Three drawers run on bought ball slides between two sheet walls. Each slide hangs by two bayonet tabs on a pair of uprights, one pair per wall, and this part is one of those uprights.

- Tab centres are 99, 321 and 443 mm above the cabinet floor. The slide's maker asks for a 19 mm square window at each, in sheet no thicker than 1 mm, with 4 mm free behind it.
- The slide's back stands 11.2 mm off the wall.
- The wall offers 550 mm of height above the floor.
- On one wall another fitting ends 28 mm in front of the front upright's window centres.
- A full file drawer, drawn right out, puts about 270 N down on a front upright and 120 N up on a rear one.
- Left and right, front and rear should be one part, so that none can be mixed up.
- Four per cabinet, 16,000 a year.

The slides need a thin face standing 11.2 mm off the wall with free space behind it. A hat section gives both, with a flange on each side to spot weld. I use 0.8 mm DC01, which suits the bayonet tabs. The crown is 32 mm wide, so 6.5 mm remain beside each 19 mm window.

Over the flanges it is 54.4 mm wide, or 27.2 mm from the centre line, which just clears the fitting 28 mm away.

The lowest and highest tabs lie 172 mm either side of a point 271 mm above the floor. I centre the upright there and mirror the middle window as well. With four windows, at ±50 and ±172 mm, it fits either way up and on either wall. It is 538 mm long, from 2 to 540 mm above the floor.

At 16,000 a year a blanking die pays, and it cuts the outline and all windows together. The brake then folds the hat. The window corners have a 0.2 mm radius.

The model, in CadQuery:

```python
"""Slide upright. z = 0 is its middle, 271 mm above the cabinet floor.

FLOOR, TOP, UPRIGHT_Z and SLIDE_Z are heights above the ground.
"""

import cadquery as cq

T = 0.8
LAP = 12
FLOOR = 70
TOP = 624
EDGE = 12
HEAD = TOP - EDGE
HAT_W, HAT_H = 32, EDGE - T  # width of the crown, and its height off the wall
UPRIGHT_L = 538
UPRIGHT_Z = (FLOOR + HEAD) / 2
GAP = 2
FRONT_H = (120, 120, 284)
FRONT_Z = [HEAD - sum(FRONT_H[:n]) - n * GAP for n in (1, 2, 3)]
CASE_WINDOW = 19
BODY_RISE = 4
SLIDE_RISE = (19, 19, 83)
BODY_Z = [z + BODY_RISE for z in FRONT_Z]
SLIDE_Z = [z + rise for z, rise in zip(BODY_Z, SLIDE_RISE)]


def both_sides(half):
    return [(-x, y) for x, y in reversed(half)] + half


def hat(length):
    """A hat section along z, with its flanges on y = 0."""
    web = HAT_W / 2 - T
    under = both_sides([(web, HAT_H - T), (web, 0), (web + LAP, 0)])
    over = both_sides([(web + T, HAT_H), (web + T, T), (web + LAP, T)])

    def is_bend(edge):
        return abs(edge.Center().x) < web + 2 * T

    def is_inside(edge):
        return T / 2 < edge.Center().y < HAT_H - T / 2

    return (
        cq.Workplane("XY")
        .polyline(under + over[::-1])
        .close()
        .extrude(length / 2, both=True)
        .edges("|Z")
        .filter(lambda e: is_bend(e) and is_inside(e))
        .fillet(T)
        .edges("|Z")
        .filter(lambda e: is_bend(e) and not is_inside(e))
        .fillet(2 * T)
    )


window_z = [z - UPRIGHT_Z for z in SLIDE_Z]
windows = (
    cq.Workplane("XZ")
    .pushPoints([(0, side * z) for side in (1, -1) for z in window_z])
    .rect(CASE_WINDOW, CASE_WINDOW)
    .extrude(-HAT_H)
    .edges("|Y")
    .fillet(0.2)
) if len({abs(z) for z in window_z}) == 2 * len(window_z) else (
    cq.Workplane("XZ")
    .pushPoints([(0, z) for z in sorted({side * z for side in (1, -1) for z in window_z})])
    .rect(CASE_WINDOW, CASE_WINDOW)
    .extrude(-HAT_H)
    .edges("|Y")
    .fillet(0.2)
)

result = hat(UPRIGHT_L).cut(windows)
```
